Outer half of a humanoid's left shank; an inner half closes it at the seam. Datum: knee axis and seam; x forward, z up, y outward.

- Knee: the thigh's fork cheek stands at y = 14. A flanged bush, 15 x 17 x 9 with a 23 x 1 flange, has its thrust face at 13.9.
- The knee's rod, 10 mm wide and centred on the seam, turns on a 12 x 24 dowel, 44 mm from the knee axis and 51° above forward. It pulls with up to 20 kN, shared by both halves.
- Ankle axis at z = -400: the foot is 16 mm wide there. Its pin is 12 mm thick and ends at y = 10.5 in an M4 thread.
- The ankle's crank turns about x = -9, z = -99. It reaches 50 mm forward, swings 40° up and down, and ends at y = 8. Its screws should stay within reach.
- Its rod, 10 mm wide, runs down the seam to the foot.
- 50 a year.

The half has to be a stiff shell with moving rods inside, so I mill it from 7075 as a trough open at the seam. It is 13.5 mm thick, which leaves 0.5 mm to the thigh's cheek. The walls are 6 mm, enough for M3 threads with 1.5 mm on each side; eight of them hold the inner half. The floor is 2 mm.

At the knee a slot 5.5 mm deep clears the rod. The dowel's hole is blind, 12.2 mm deep, so the dowel is shut in between the halves. Less the dowel's chamfer, it bears on 12 x 5.3 = 64 mm², and 10 kN press with about 160 MPa.

At the ankle the half is cut back to 8.5 mm from the seam. The remaining 5 mm cheek has a 2 mm pocket for the pin and a countersunk M4 hole.

A 70 mm window over the crank's axis leaves its screws open for service. Four M3 threads round it take a cover; the front two stand on bosses, because the floor there is thin.

The part in FreeCAD (millimetres):

```python
"""Left outer shank."""

import math
import FreeCAD as App
import Part
from FreeCAD import Vector

X = Vector(1, 0, 0)
Y = Vector(0, 1, 0)
SHANK = 400
PITCH = {2: 0.4, 2.5: 0.45, 3: 0.5, 4: 0.7, 5: 0.8, 6: 1, 8: 1.25}
CLEARANCE = {2: 2.4, 2.5: 2.9, 3: 3.4, 4: 4.5, 5: 5.5, 6: 6.6}
SUNK_HEAD = 2.24  # ISO 10642: head over thread diameter

SHANK_OUTLINE = ((0, 0, 17), (-46, -24, -26), (-9, -99, 46), (-27, -174, -30), (-597, -250, -600), (0, -400, 14), (49, -374, 8), (37, 6, 20), (28, 34, 13))
SHANK_ROOM = ((-7, -31, 6.5), (-46, -24, -32), (-9, -99, 40), (-27, -174, -36), (-597, -250, -606), (14.5, -356, 6.5), (44.5, -356, 6.5), (44.5, -30, 6.5))


class SHANK_SIZES:
    half = 13.5
    wall = 6
    floor = 2
    edge = 1.5
    rod_slot = 5.5
    slot_z = -24
    foot_slot = 8.5
    front_end = -338
    rear_end = -372
    front_screws = (-10, -85, -165, -245, -325)
    rear_screws = (-190, -270, -350)
    window = 70


ANKLE_SEAT = Vector(-9, -10.5, -99)


class CRANK_COVER:
    screw_r = 43
    screws = 4
    boss = 9


class KNEE_LINK:
    arm = 44
    lever = 51
    pin = 12


class KNEE_PIVOT:
    bush = (15, 17, 9)
    flange = 23
    gap = 14


class ANKLE_PIVOT:
    bush = (12, 14, 7)
    gap = SHANK_SIZES.foot_slot
    pocket = 2
    screw = 4


BUSH_FLANGE, END_PLAY, FORK_ROOM, KNEE_DOWEL = 1, 0.1, 0.5, 24


def polar(r, degrees):
    return r * math.cos(math.radians(degrees)), r * math.sin(math.radians(degrees))


def outline(*corners):
    """A face through corners (x, z)."""
    points = [Vector(x, 0, z) for x, z in corners]
    return Part.Face(Part.makePolygon(points + points[:1]))


def belt(circles, inset=0):
    """The face that a belt closes anticlockwise round circles (x, z, r); it passes outside those of negative radius."""
    circles = [(Vector(x, 0, z), r - inset) for x, z, r in circles]
    spans = []
    for (a, ra), (b, rb) in zip(circles, circles[1:] + circles[:1]):
        turn = math.degrees(math.asin((ra - rb) / (b - a).Length))
        way = App.Rotation(Vector(0, -1, 0), turn).multVec((b - a).normalize())
        out = Vector(way.z, 0, -way.x)
        spans.append((a + out * ra, b + out * rb, out))
    edges = []
    for (centre, r), (_, arrive, before), (start, end, after) in zip(circles, spans[-1:] + spans, spans):
        if (arrive - start).Length > 1e-6:
            middle = centre + (before + after).normalize() * r
            edges.append(Part.Arc(arrive, middle, start).toShape())
        edges.append(Part.LineSegment(start, end).toShape())
    return Part.Face(Part.Wire(edges))


def limits_at(circles, inset, z):
    """Rear and front x of a belt outline at height z."""
    chord = belt(circles, inset).common(Part.makeLine(Vector(-200, 0, z), Vector(200, 0, z)))
    xs = [v.X for v in chord.Vertexes]
    return round(min(xs), 1), round(max(xs), 1)


def across(face, y0, y1):
    """A side view (x, z), extruded along y."""
    return face.translated(Y * y0).extrude(Y * (y1 - y0))


def holes(shape, points, way, *section):
    """Cuts a half section (r, depth) in from each point; way looks out of the metal, along y."""
    section = [(0, section[0][1]), *section]
    if section[-1][0]:
        section.append((0, section[-1][1]))
    for p in points:
        corners = [p + X * r - way * depth for r, depth in section]
        profile = Part.Face(Part.makePolygon(corners + corners[:1]))
        shape = shape.cut(profile.revolve(p, way, 360))
    return shape


def drill(shape, points, way, d, depth):
    return holes(shape, points, way, (d / 2, 0), (d / 2, depth))


def tap(shape, points, way, d, depth):
    """A blind thread; its core hole goes three pitches deeper and ends in the drill's point."""
    core, floor = (d - PITCH[d]) / 2, depth + 3 * PITCH[d]
    return holes(shape, points, way, (d / 2, 0), (d / 2, depth), (core, depth), (core, floor), (0, floor + core * math.tan(math.radians(20))))


def sink(shape, points, way, d, depth):
    """Clearance and countersink for ISO 10642."""
    head, shank = SUNK_HEAD * d / 2, CLEARANCE[d] / 2
    return holes(shape, points, way, (head, 0), (shank, head - shank), (shank, depth))


def rim_screws(shape, sizes, y):
    """Screws in the middle of the wall."""
    return [Vector(limits_at(shape, sizes.wall / 2, z)[k], y, z) for k, rows in ((1, sizes.front_screws), (0, sizes.rear_screws)) for z in rows]


def pivot_cheek(shape, pivot, z, outside):
    """The pin's pocket, and the countersink for its screw."""
    shape = drill(shape, [Vector(0, pivot.gap, z)], -Y, pivot.bush[0], pivot.pocket)
    return sink(shape, [Vector(0, outside, z)], Y, pivot.screw, outside - pivot.gap)


def bush_seat(shape, pivot):
    """The recess and the lead-in for a flanged bush, in the link that turns in the fork."""
    face, flange, bore = pivot.gap - FORK_ROOM, pivot.flange / 2 + 0.5, pivot.bush[1] / 2
    sunk = BUSH_FLANGE + END_PLAY - FORK_ROOM
    return holes(shape, [Vector(0, face, 0)], Y, (flange, 0), (flange, sunk), (bore + 0.8, sunk), (bore, sunk + 0.8))


def lever(link):
    """The rod's pin on the driven link, from the pivot."""
    x, z = polar(link.arm, link.lever)
    return Vector(x, 0, z)


def crank_cover_screws(y):
    """Evenly spaced points, half a step off the vertical."""
    points = []
    for n in range(CRANK_COVER.screws):
        z, x = polar(CRANK_COVER.screw_r, (n + 0.5) * 360 / CRANK_COVER.screws)
        points.append(Vector(ANKLE_SEAT.x + x, y, ANKLE_SEAT.z + z))
    return points


def shank_inside(shape):
    """The room for crank and rods, the knee's bush seat and the ankle's cheek."""
    k = SHANK_SIZES
    shape = shape.cut(across(belt(SHANK_ROOM), 0, k.half - k.floor))
    shape = shape.cut(across(outline((-60, k.slot_z - 8), (51, k.slot_z - 8), (51, 14), (80, 14), (80, 70), (-60, 70)), 0, k.rod_slot))
    shape = shape.cut(across(outline((-40, k.rear_end), (14, k.rear_end), (14, k.front_end), (80, k.front_end), (80, -430), (-40, -430)), 0, k.foot_slot))
    shape = drill(shape, [Vector(0, k.half, 0)], Y, KNEE_PIVOT.bush[1], k.half)
    shape = bush_seat(shape, KNEE_PIVOT)
    shape = drill(shape, [lever(KNEE_LINK)], -Y, KNEE_LINK.pin, KNEE_DOWEL / 2 + 0.2)  # blind, so that the rod's dowel is shut in
    return pivot_cheek(shape, ANKLE_PIVOT, -SHANK, k.half)


def make_left_outer_shank():
    k, motor = SHANK_SIZES, ANKLE_SEAT
    part = across(belt(SHANK_OUTLINE), 0, k.half)
    part = part.makeChamfer(k.edge, [e for e in part.Edges if e.CenterOfMass.y > k.half - 0.001])
    part = shank_inside(part)
    for p in crank_cover_screws(k.foot_slot):
        if p.x > motor.x:  # these two stand on the thin floor
            part = part.fuse(Part.makeCylinder(CRANK_COVER.boss / 2, k.half - k.floor - k.foot_slot, p, Y))
    part = part.removeSplitter()
    part = part.cut(Part.makeCylinder(k.window / 2, k.half, Vector(motor.x, 0, motor.z), Y))
    part = tap(part, rim_screws(SHANK_OUTLINE, k, 0), -Y, 3, 8)
    part = drill(part, crank_cover_screws(k.half), Y, 3, k.half)  # tapped through
    return part.removeSplitter()


result = make_left_outer_shank()
Part.show(result)
```
